A track frame hangs on sliding arms, and this is the front one. Measure from its inner end, the tail. It slides 200 mm in a 90 x 90 mm channel, with 1 mm of play upright and 1.5 mm across. Fully out, bronze liners 81 mm apart hold it above and below from 608 to 698 mm; fully in, from 808 to 898. Bronze pads 80 x 50 x 8 mm on 1.5 mm shims, each held by an M6 screw, guide it at 55 mm on all four faces and at 615 mm on both flanks. A stop is bolted below at 335 mm with two M10 screws 28 mm apart. The track frame's wall begins at 990 mm, and a 40 mm rod crosses at 1,115. The ground pushes up at 1,115 mm with as much as 28.7 kN. The tail pads must be greased from the tail. We build 100 a year.

Bending decides the section. Fully out, the load acts 462 mm beyond the middle of the liners; I take 470 mm, so the moment is 13.5 kN m. An 80 mm square S355 bar, less its flank seats, sees 164 MPa; a 60 mm bar would see 375. It also fits the 81 mm liner gap with the 1 mm of play.

The bar is sawn and milled on four faces, because it slides on them. It is 1,090 mm long: 100 mm goes into the track frame for welding, and 5 mm stays clear of the rod.

Pad seats are 5 mm deep above and below and 5.25 mm on the flanks, which sets the two plays with the mean shim. There are none in the top and bottom where the liners run. A nipple thread in the tail leads to cross holes under the four tail pads. The tail's edges have 3 mm chamfers to enter the channel.

The part in CadQuery (millimetres):

```python
"""Front arm."""

import math
import cadquery as cq

HALF_GAUGE = 920
CHANNEL = 90
ARM = 80
ARM_REACH = 195
ARM_LEAD_IN = 3
FRONT_ARM_END_W = -25  # clear of the push rod
PAD_LENGTH = 80
PAD_WIDTH = 50
PAD_THICK = 8
PAD_R = 7
PAD_PLAY = 0.3
PAD_STATIONS = (55, 615)
SHIM_THICK = 1.5  # the mean: each pad is shimmed, from 0 to 3, to the frames as welded and again as it wears
PLAY_UPRIGHT, PLAY_ACROSS = 1, 1.5  # an arm's whole play in its channel
GREASE_HOLE_D = 4
PAD_GROOVE_X = -24
NIPPLE_TAP = (6, 7, 1)
STOP_SCREWS = 28
STOP_AT = sum(PAD_STATIONS) / 2  # so no pad runs over the stop's slot


def turned(points):
    """A closed outline of (radius, z), revolved about Z."""
    return cq.Workplane("XZ").polyline(points).close().revolve(360, (0, 0, 0), (0, 1, 0))


def tapped(d, depth, pitch):
    """A blind tapped hole that goes down from z = 0: the thread, then its core hole three pitches deeper."""
    core, bottom = (d - pitch) / 2, depth + 3 * pitch
    return turned([(0, 0), (d / 2, 0), (d / 2, -depth), (core, -depth), (core, -bottom), (0, -bottom - core * math.tan(math.radians(20)))])


def blind_hole(d, depth):
    """It goes down from z = 0, and ends in the drill's point."""
    return turned([(0, 0), (d / 2, 0), (d / 2, -depth), (0, -depth - 0.3 * d)])


FRONT_ARM_LENGTH = ARM_REACH + HALF_GAUGE + FRONT_ARM_END_W
PAD_FACES = {turn: PAD_THICK + SHIM_THICK - (CHANNEL - ARM - (PLAY_ACROSS if turn % 180 else PLAY_UPRIGHT)) / 2 for turn in (0, 90, 180, 270)}  # the depth of each face's seats
PADS = [(turn, x) for turn in PAD_FACES for x in (PAD_STATIONS if turn % 180 else PAD_STATIONS[:1])]
PAD_SEATS = [cq.Location((x, 0, 0), (turn, 0, 0)) * cq.Location((0, 0, ARM / 2 - PAD_FACES[turn])) for turn, x in PADS]
STOP_TAPS_X = [STOP_AT + k * STOP_SCREWS / 2 for k in (-1, 1)]
PAD_TAP, STOP_TAP = (6, 12, 1), (10, 19, 1.5)  # d, depth, pitch
ARM_WAYS_X, ARM_NIPPLE = PAD_STATIONS[0] + PAD_GROOVE_X, cq.Location((0, 0, 0), (0, -90, 0))
ARM_WAY_DEPTH = ARM_WAYS_X + GREASE_HOLE_D
length = FRONT_ARM_LENGTH

arm = (
    cq.Workplane("XY")
    .box(length, ARM, ARM, centered=(False, True, True))
    .faces("<X")
    .edges()
    .chamfer(ARM_LEAD_IN)
)

pad_seat = (
    cq.Workplane("XY")
    .box(PAD_LENGTH + PAD_PLAY, PAD_WIDTH + PAD_PLAY, PAD_THICK, centered=(True, True, False))
    .edges("|Z")
    .fillet(PAD_R)
)
pad_tap = tapped(*PAD_TAP)
for seat in PAD_SEATS:
    arm = arm.cut(pad_seat.val().moved(seat)).cut(pad_tap.val().moved(seat))

stop_tap = tapped(*STOP_TAP)
for x in STOP_TAPS_X:
    arm = arm.cut(stop_tap.val().moved(cq.Location((x, 0, -ARM / 2), (180, 0, 0))))

arm = arm.cut(tapped(*NIPPLE_TAP).val().moved(ARM_NIPPLE))
arm = arm.cut(blind_hole(NIPPLE_TAP[0] - NIPPLE_TAP[2], ARM_WAY_DEPTH).val().moved(ARM_NIPPLE))
for plane in ("XY", "XZ"):
    arm = arm.cut(cq.Workplane(plane, origin=(ARM_WAYS_X, 0, 0)).circle(GREASE_HOLE_D / 2).extrude(ARM, both=True))

result = arm
```
